- Front housing of a drone's tilting camera: it holds the module and joins the two cradles on which the head turns.
- Datum: tilt axis at the head's middle; x left, y aft, z up; mm.
- Module: lens barrel 14 across, front at y = −15.5. Its holder is 14 square with corners cut to a 16 circle, from y = −6.5 to −4.
- Cradles: front faces at y = −4, taking 1.6 thread-forming screws, 8 long with 3 mm heads, at (±7.7, ±7.7). Each has a key at x 8.3 to 9.5 on its side, 1.5 long and 4 high, centred on z = 0, which must set the cradle's height.
- Room: a slot 21.6 wide. On the right a fixed stop lug, 2.2 across at y = −5.5, z = −1.3, stands in it as far as x = −9.8. Stay behind the lens front, and within 17 of the axis.
- Motion ±75°; stall torque 0.035 N·m.
- Dry rooms up to 45 °C, occasional bumps.
- 300 needed yearly.

The module fixes the inside, and the slot and the swing limit the outside. The shell is powder-printed PA12 with the lens bore upright.

- **Rear block:** 19 square and 4.5 thick, leaving 1.3 a side in the slot, but only 0.3 at the stop lug, past which its right side swings. A recess 2.5 deep takes the holder with 0.2 all round; the module is bonded there and clamped by the cradles.
- **Snout:** 17.2 square, ending at y = −14, so the lens stands 1.5 proud. The bore is 14.4, which leaves 1.4 of wall at the flats.
- **Screws:** the snout's corners are rounded to 7.2. That leaves room for the 3 mm heads, which bear on the block's front face.
- **Notches:** 0.05 of play above and below each key, so that both cradles line up, and 0.2 in the other directions.

At stall, the screws of one cradle, 15.4 apart, see about 35 / 15.4 = 2.3 N.

The part in FreeCAD (millimetres):

```python
"""Camera shell."""

import FreeCAD as App
import Part
from FreeCAD import Vector

PLAY, SNUG = 0.2, 0.1  # round a printed piece that is screwed or glued in; where one locates another
HEAD, HEAD_FRONT, HEAD_BACK = 19, -8.5, -4  # 19 mm micro format; lengths from the tilt axis
SNOUT, SNOUT_R, SNOUT_FRONT = 17.2, 7.2, -14
LENS_D = 14
LENS_FRONT = -15.5
HEAD_SCREWS = 15.4
HOLDER, HOLDER_D, HOLDER_FRONT = 14, 16, -6.5  # the module's lens holder
CRADLE_KEY = (1.2, 1.5, 4)
GLUE = 0.2
SMALL_CLEAR = 1.8


def block(x, y, z):
    """A box between limits; a single x is a half width."""
    x = x if isinstance(x, tuple) else (-x, x)
    return Part.makeBox(x[1] - x[0], y[1] - y[0], z[1] - z[0], Vector(x[0], y[0], z[0]))


def pair(x, y, z):
    """A box on the left, and its mirror image on the right."""
    return [block(x, y, z), block((-x[1], -x[0]), y, z)]


def rod(radius, back, front, x=0, z=0):
    """A cylinder along the aircraft, from back toward the nose."""
    return Part.makeCylinder(radius, back - front, Vector(x, back, z), Vector(0, -1, 0))


def rounded_block(size, radius, front, back):
    """A square block with its four lengthwise edges rounded."""
    body = block(size / 2, (front, back), (-size / 2, size / 2))
    edges = [e for e in body.Edges if abs(e.CenterOfMass.y - (front + back) / 2) < 0.01]
    return body.makeFillet(radius, edges)


def holder(grow):
    half = HOLDER / 2 + grow
    square = block(half, (HOLDER_FRONT, HEAD_BACK), (-half, half))
    return square.common(rod(HOLDER_D / 2 + grow, HEAD_BACK, HOLDER_FRONT))


def cradle_keys(across=0, along=0):
    """The left and the right cradle's key, or with play their notches in the shell.."""
    deep, long, high = CRADLE_KEY
    return pair((HEAD / 2 - deep - along, HEAD / 2), (HEAD_BACK - long - along, HEAD_BACK), (-high / 2 - across, high / 2 + across))


shell = rounded_block(HEAD, (HEAD - HEAD_SCREWS) / 2, HEAD_FRONT, HEAD_BACK)
snout = rounded_block(SNOUT, SNOUT_R, SNOUT_FRONT, HEAD_FRONT)
snout = snout.makeFillet(1, [e for e in snout.Edges if abs(e.CenterOfMass.y - SNOUT_FRONT) < 0.01])
shell = shell.fuse(snout).removeSplitter()
shell = shell.cut(holder(PLAY))
shell = shell.cut(cradle_keys(SNUG / 2, PLAY))

holes = [rod(LENS_D / 2 + GLUE, 0, LENS_FRONT)]
for x in (-HEAD_SCREWS / 2, HEAD_SCREWS / 2):
    for z in (-HEAD_SCREWS / 2, HEAD_SCREWS / 2):
        holes.append(rod(SMALL_CLEAR / 2, 0, LENS_FRONT, x, z))
shell = shell.cut(holes).removeSplitter()

result = shell
Part.show(result)
```
